Under a robot's load deck lie its battery and boards, reached through a hatch. Spilled drinks and coolant must not get past the hatch's edge.
- The window is 200 × 366 mm with 9 mm corners. Datum: its middle.
- A flat land, 2 mm wide, runs round the window, and the hatch rests on it metal to metal.
- Outside the land runs a groove, 4.5 mm wide and 2 mm deep.
- The hatch is a flat 4.76 mm aluminium plate, held by six M4 screws outside the groove, at (±70, ±196) and (±111, 0).
- Loads of up to 150 kg stand on the hatch; the land takes them.
- Fitters open it for every battery change, and the seal has to stay in place.
- 150 a year.

Since the hatch rests on metal, the seal's squeeze is set by the groove and not by the screws or the load. I make the ring 3 mm thick. The 2 mm groove then presses it by a third, enough to take up small unevenness between six screws.

The material is closed-cell nitrile foam (NBR/PVC), in a soft grade that a thin plate can close. It doesn't soak up water, and it withstands mineral oil, which many machine-tool coolants contain. EPDM foam is as soft and keeps water out as well, but it swells and softens in that oil. The ring is 4 mm wide and follows the middle of the groove, with 0.25 mm free on each side for the foam to spread into.

I cut it from sheet as one closed ring, 212.5 × 378.5 mm outside. A strip laid in the groove would waste less foam, but it would leave a butt joint where liquid could pass. The corners are cut to the groove's curve, 11.25 mm inside, so the ring lies flat. It is glued in the groove and stays there when the hatch comes off.

CAD program (build123d, mm):

```python
"""Hatch gasket."""

from build123d import *

HATCH_WINDOW = (200, 366)
HATCH_R = 9
UPSTAND_W = 2
GROOVE_W = 4.5
GASKET_W, GASKET_T = 4, 3  # closed-cell nitrile foam, for oily coolant; squeezed by a third


def round_window(grow):
    """An outline that lies so far outside the hatch's window."""
    with BuildSketch() as outline:
        RectangleRounded(*(size + 2 * grow for size in HATCH_WINDOW), HATCH_R + grow)
    return outline.sketch


def seal_band(width):
    """A band along the middle of the gasket's groove."""
    with BuildSketch() as band:
        add(round_window(UPSTAND_W + (GROOVE_W + width) / 2))
        add(round_window(UPSTAND_W + (GROOVE_W - width) / 2), mode=Mode.SUBTRACT)
    return band.sketch


with BuildPart() as gasket:
    extrude(seal_band(GASKET_W), GASKET_T)

result = gasket.part
```
